- Last gear of a toy car's drive; it also carries the wheel. Heights in mm from the motor's axis.
- Driven by a 9-tooth pinion, module 0.5, profile shift +0.4, axis 11 away, height 4.7 to 7.9.
- Gears below it end at 4.7 beside the axis and at 5.1 on it.
- Outer bearing: a 6.7 mm hole in a wall from 8.1 to 9.3.
- Inner bearing: a 2.15 mm bore from −3.1 down to −8.4, for a 2 × 20 steel pin that this part must hold.
- Wheel: fits 5.4 mm round with flats 3.7 apart, from 14.4 to 18.9. A 2.2 × 7 tapping screw enters the shaft's end through 1.2 mm of hub.
- Loads: 50 N mm torque, and 25 N sideways at height 16.8.
- 110 rpm; 200,000 a year.

With 44 teeth needed at 11 mm, this gear has 35. A profile shift of −0.4 matches the pinion. The 2.3 mm face carries 50 / 8.75 = 5.7 N, or about 17 MPa at the roots, so moulded acetal is enough. Gear, journal and wheel shaft are one piece and need no joint between them.

The 6.5 mm journal runs in the outer wall, with a 9 mm collar behind it for thrust. Where the flats begin, the side load gives 25 × 6.3 = 158 N mm. On a section modulus of 9.9 mm³ that is 16 MPa.

A hexagonal seat, 1.95 mm across flats, grips the steel pin. It is 7.6 mm deep and runs on into the screw's pilot hole, so the pin never bottoms and its length tolerance doesn't matter. The pilot is 1.76 mm across and leaves 0.6 mm beyond the screw's tip. The gate lies in a shallow well on the lower face.

CAD program (build123d, mm):

```python
"""Output gear."""

import math
from build123d import *

ON = (Align.CENTER, Align.CENTER, Align.MIN)
UNDER = (Align.CENTER, Align.CENTER, Align.MAX)
SIDES = (-1, 1)  # right, left
HUB_END = 1.2
WHEEL_SCREW = (2.2, 7, 4.2, 1.8)  # thread, length, head across and high; it forms its own thread in the shaft, whose grip locks it
PIN_D = 2
AXLE_SEAT_DEPTH = 7.6  # the seat runs on into the wheel screw's pilot hole, so that the longest axle doesn't bottom
PIN_SEAT = 1.95  # across the flats of a hexagon, which crush and centre the pin
JOURNAL_D = 6.5
JOURNAL_END = 10.5
LEAD_IN = 0.3
SHAFT_D, SHAFT_FLATS, SHAFT_END = 5.4, 3.7, 18.9  # the TT gear motor's standard double-flat shaft
MODULE, PRESSURE_ANGLE, TOOTH_THINNING, ROOT_DISH = 0.5, 20, 0.04, 0.1
OUTPUT_WHEEL = (35, -0.4, 1.15, 1.25)
COLLAR_D = 9
SPACER_D = 5
GATE_R, GATE_WELL_D, GATE_SINK = 4.6, 2.2, 0.4  # the gate's stub stays in a well of the web, clear of all running faces
OUTPUT_Z = (5.2, 5.4, 7.7, 8)  # hub, wheel, collar, journal


def level(z):
    return Plane.XY.offset(z)


def flatted(d, flats):
    """A circle with two flats square to y."""
    with BuildSketch() as s:
        Circle(d / 2)
        Rectangle(d + 1, flats, mode=Mode.INTERSECT)
    return s.sketch


def lead_in(d):
    """The chamfer at the mouth of a bore that runs up from z = 0."""
    with BuildPart() as p:
        Cone(d / 2 + LEAD_IN, d / 2 - 0.2, LEAD_IN + 0.2, align=ON)
    return p.part


def pin_seat(depth):
    with BuildPart() as p:
        with BuildSketch():
            RegularPolygon(PIN_SEAT / 2, 6, major_radius=False)
        extrude(amount=depth)
        add(lead_in(PIN_D))
    return p.part


def spur(teeth, shift, addendum, dedendum):
    """An involute outline; each flank is one arc through three points of the involute."""
    angle, pitch_r = math.radians(PRESSURE_ANGLE), MODULE * teeth / 2
    base, tip, root = pitch_r * math.cos(angle), pitch_r + MODULE * (addendum + shift), pitch_r - MODULE * (dedendum - shift)
    thickness, foot = MODULE * (math.pi / 2 + 2 * shift * math.tan(angle)) - TOOTH_THINNING, max(base, root + ROOT_DISH)

    def flank(r, tooth, side):
        roll = math.acos(min(base / r, 1))
        a = 2 * math.pi * tooth / teeth + side * (thickness / (2 * pitch_r) + math.tan(angle) - angle - math.tan(roll) + roll)
        return r * math.cos(a), r * math.sin(a)

    with BuildSketch() as s:
        edges = []
        for k in range(teeth):
            for side in SIDES:
                edges.append(Edge.make_three_point_arc(*(flank(r, k, side) for r in (foot, (foot + tip) / 2, tip))))
                if root + ROOT_DISH < base:
                    edges.append(Edge.make_line(flank(root + ROOT_DISH, k, side), flank(base, k, side)))
            edges.append(Edge.make_line(flank(tip, k, -1), flank(tip, k, 1)))
            edges.append(Edge.make_three_point_arc(flank(root + ROOT_DISH, k, 1), flank(root, k + 0.5, 0), flank(root + ROOT_DISH, k + 1, -1)))
        add(Face(Wire(edges)))
    return s.sketch


def toothed(gear, z0, z1):
    with BuildPart() as p:
        with BuildSketch(level(z0)):
            add(spur(*gear))
        extrude(amount=z1 - z0, dir=(0, 0, 1))
    return p.part


def gate_well(z):
    with BuildPart() as p:
        with Locations((GATE_R, 0, z)):
            Cone(GATE_WELL_D / 2, GATE_WELL_D / 2 - 0.2, GATE_SINK, align=ON)
    return p.part


hub, wheel, collar, journal = OUTPUT_Z
with BuildPart() as p:
    add(toothed(OUTPUT_WHEEL, wheel, collar))
    for d, z0, z1 in ((SPACER_D, hub, wheel), (COLLAR_D, collar, journal), (JOURNAL_D, journal, JOURNAL_END)):
        with Locations(level(z0)):
            Cylinder(d / 2, z1 - z0, align=ON)
    chamfer(p.edges().group_by(Axis.Z)[-1], 2 * LEAD_IN, LEAD_IN, reference=p.faces().filter_by(GeomType.CYLINDER).sort_by(Axis.Z)[-1])
    with BuildSketch(level(JOURNAL_END)):
        add(flatted(SHAFT_D, SHAFT_FLATS))
    extrude(amount=SHAFT_END - JOURNAL_END)
    fillet(p.edges(Select.LAST).group_by(Axis.Z)[0], 0.2)
    chamfer(p.edges().group_by(Axis.Z)[-1], LEAD_IN)
    with Locations(level(hub)):
        add(pin_seat(AXLE_SEAT_DEPTH), mode=Mode.SUBTRACT)
    add(gate_well(wheel), mode=Mode.SUBTRACT)
    with Locations(level(SHAFT_END)):
        Cylinder(0.4 * WHEEL_SCREW[0], WHEEL_SCREW[1] - HUB_END + 0.6, align=UNDER, mode=Mode.SUBTRACT)

result = p.part
```
